Turning this part sets the opening pressure of an air safety valve. With the barrel's top end as datum, it works in 5 mm of M16 x 1 thread below it and must move 1.2 mm out and 1.4 mm in; a 2.5 mm locknut on the same thread is tightened against the barrel at 8 N m while this part is held. It takes the upper end of a 10.5 mm spring at 13.5 mm, with up to 100 N, and at the same height stops a 7.2 mm sleeve; a 4 mm stem passes through to 26.6 mm, must show at least 10 mm and needs 10 mm² of open gap round it. A seal wire of two twisted 0.5 mm strands from a peg beside the barrel must tie it against turning and may pull with 100 N; 100,000 a year, in air up to 150 °C.

The spring ends above the barrel but has to be held by a thread inside it, so I make the screw a hollow cap. Its 13 mm pocket clears the coils and narrows to an 11 mm nest that centres the last ones. The floor, 18.5 mm from the open end, carries the spring and stops the sleeve. A 5.5 mm hole leaves 11.2 mm² round the stem.

The shank is 15.5 mm long: 5 mm in the barrel, then room for the locknut and its run. Under the head a 14.6 mm relief frees the threading tool. The wall there is only 0.8 mm, but 8 N m gives it about 35 MPa in shear.

C360 brass hexagon bar of 17 mm provides the spanner flats directly, and the shank is turned from it. The wire goes through a 1.2 mm hole at one corner of the head. That leaves 0.45 mm to the flats, so I want a pull test at 100 N.

The model, in CadQuery:

```python
"""Adjusting screw; heights count from its open end, which as set lies 5 mm below the barrel's top end."""

from math import radians, tan
import cadquery as cq

BEVEL = 30
DRILL_POINT = 118
FINE_D = 16
FINE_CHAMFER = 0.6
SHANK_L = 15.5
UNDERCUT_D, UNDERCUT_W = 14.6, 1.5  # relief for the threading tool
HEAD_AF, HEAD_H, HEAD_CORNER, HEAD_FACE = 17, 3.5, 19.4, 18.2
DOME_D, DOME_H, DOME_R = 14, 1.3, 22
RIM_D, RIM_H, RIM_R = 12, 0.7, 1.8  # rounded rim of the dome
POCKET_D, POCKET_L = 13, 18.5  # spring pocket
NEST_D, NEST_L = 11, 2.5  # its narrower end centres the spring
STEM_HOLE = 5.5  # the gap round the stem vents the spring's room
WIRE_HOLE, WIRE_HOLE_R = 1.2, 8.6
HEAD_TOP = SHANK_L + HEAD_H


def half(*points):
    """Half a section, from (diameter, height) pairs."""
    return [(d / 2, z) for d, z in points]


def point_depth(d):
    """Depth of a drill's cone."""
    return d / 2 / tan(radians(DRILL_POINT / 2))


def bevel_depth(corner_d, face_d):
    """Depth of the bevel at a hexagon's corner."""
    return (corner_d - face_d) / 2 * tan(radians(BEVEL))


def hexagon(af, height, corner_d, face_d):
    """A hexagon on z = 0 with a corner on +y; its corners are turned off and bevelled on both faces."""
    bevel = bevel_depth(corner_d, face_d)
    turned = (
        cq.Workplane("XZ")
        .polyline(half((0, 0), (face_d, 0), (corner_d, bevel), (corner_d, height - bevel), (face_d, height), (0, height)))
        .close()
        .revolve()
    )
    return cq.Workplane("XY").polygon(6, af, circumscribed=True).extrude(height).intersect(turned)


undercut_z = SHANK_L - UNDERCUT_W
shank = (
    cq.Workplane("XZ")
    .polyline(half((0, 0), (FINE_D - 2 * FINE_CHAMFER, 0), (FINE_D, FINE_CHAMFER), (FINE_D, undercut_z),
                   (UNDERCUT_D, undercut_z), (UNDERCUT_D, SHANK_L), (0, SHANK_L)))
    .close()
    .revolve()
)
head = (
    hexagon(HEAD_AF, HEAD_H, HEAD_CORNER, HEAD_FACE)
    .rotate((0, 0, 0), (0, 0, 1), 30)
    .translate((0, 0, SHANK_L))
)

foot, rim, crown = half((DOME_D, HEAD_TOP), (RIM_D, HEAD_TOP + RIM_H), (STEM_HOLE, HEAD_TOP + DOME_H))
dome = (
    cq.Workplane("XZ")
    .moveTo(*foot)
    .radiusArc(rim, -RIM_R)
    .radiusArc(crown, -DOME_R)
    .lineTo(0, HEAD_TOP + DOME_H)
    .lineTo(0, HEAD_TOP)
    .close()
    .revolve()
)

drilled_l = POCKET_L - NEST_L
nest_z = drilled_l + point_depth(POCKET_D) - point_depth(NEST_D)
pocket = (
    cq.Workplane("XZ")
    .polyline(half((0, 0), (POCKET_D, 0), (POCKET_D, drilled_l), (NEST_D, nest_z), (NEST_D, POCKET_L), (0, POCKET_L)))
    .close()
    .revolve()
)
stem_hole = cq.Workplane("XY").circle(STEM_HOLE / 2).extrude(2 * HEAD_TOP)
wire_hole = cq.Workplane("XY", origin=(WIRE_HOLE_R, 0, SHANK_L)).circle(WIRE_HOLE / 2).extrude(HEAD_H)

result = shank.union(head).union(dome).cut(pocket).cut(stem_hole).cut(wire_hole)
```
